A sprung wheel arm needs an upright rod through its coil spring. The rod holds down the seat that loads the spring.

Heights are from the top of the 5 mm base plate, on the rod's axis. An M5 x 16 screw comes up through the plate. The seat's head is 7 mm thick and its underside must end up at 94 mm, held by an M5 x 35 screw from above. Below the head, the seat has a sleeve with a 12 mm bore that slides over the rod. A rubber ring with a 12 mm bore lies round the rod's foot, and the arm swings past with a slot of 23 x 16 mm.

With the arm down on the rubber ring and the spring still free, the head starts 24 mm too high; the screw has to pull it down safely. The pull is 217 N at rest and about 410 N with the wheels on their upper stops. We need 600 a year, for use indoors.

The seat's head rests on the rod's end, so the rod is 94 mm long and sets the spring's fitted length without measuring.

Hexagon bar 10 mm across flats measures 11.5 mm over its corners. It just slides in the 12 mm bores, and a spanner can hold it while the lower screw is tightened. Free-cutting steel is sawn, faced and tapped, then zinc-plated.

The upper thread decides the rest. The screw reaches 35 − 7 = 28 mm below the head. At the start 24 mm of that is still outside the rod, which leaves 4 mm, or five turns, before the spring is loaded. The wheels must hang free for this, both when the screw goes in and when it comes out: at their rest height the head starts 34 mm too high, and the screw is 6 mm too short. Fully home it needs 28 mm, so the thread is 30 mm deep. Both ends are alike, so the rod can't be fitted upside down.

At 410 N the section round the thread sees 410/67 = 6 MPa.

The model, in CadQuery:

```python
"""Guide rod."""

import math
import cadquery as cq

PITCH = {3: 0.5, 4: 0.7, 5: 0.8, 6: 1, 12: 1.5, 20: 1.5, 44: 2}
DRILL_PAST = 4  # core hole beyond the thread
EDGE = 0.5  # chamfer of turned ends and lead-ins
PLATE_Z = 70
PLATE_T = 5
PLATE_TOP = PLATE_Z + PLATE_T
PILLOW_H = 24
PIVOT_Z = PLATE_TOP + PILLOW_H
CARRIER_BACK = 20
ROD_ACROSS = 10
SPRING_L = 50
SPRING_Z = PIVOT_Z + CARRIER_BACK
ROD_L = SPRING_Z + SPRING_L - PLATE_TOP
ROD_THREAD = 30


def tan(degrees):
    return math.tan(math.radians(degrees))


def turned(outline):
    """A solid of revolution about z, from (radius, z) corners."""
    return cq.Workplane("XZ").polyline(outline).close().revolve(360, (0, 0), (0, 1))


def blind_thread(size, depth):
    """A tapped hole from z = 0 down, with its core hole and the drill's point."""
    core = (size - PITCH[size]) / 2
    end = depth + DRILL_PAST
    return turned([(0, 0), (size / 2, 0), (size / 2, -depth), (core, -depth), (core, -end), (0, -end - core / tan(59))])


def post_end(across):
    """Diameter and depth of the corners that are turned on a post's end, out past the corners of its hexagon."""
    return [(across - 2 * EDGE, 0), (across - 2 * EDGE + 4, 2)]


def post(across, length, thread, depth):
    end = [(d / 2, z) for d, z in post_end(across)]
    hole = blind_thread(thread, depth)
    return (
        hexagon(across, length)
        .intersect(turned([(0, 0), *end, *[(r, length - z) for r, z in end[::-1]], (0, length)]))
        .cut(hole.translate((0, 0, length)))
        .cut(hole.rotate((0, 0, 0), (1, 0, 0), 180))
    )


def hexagon(across, height):
    return cq.Workplane("XY").polygon(6, across / math.cos(math.radians(30))).extrude(height)


result = post(ROD_ACROSS, ROD_L, 5, ROD_THREAD)
```
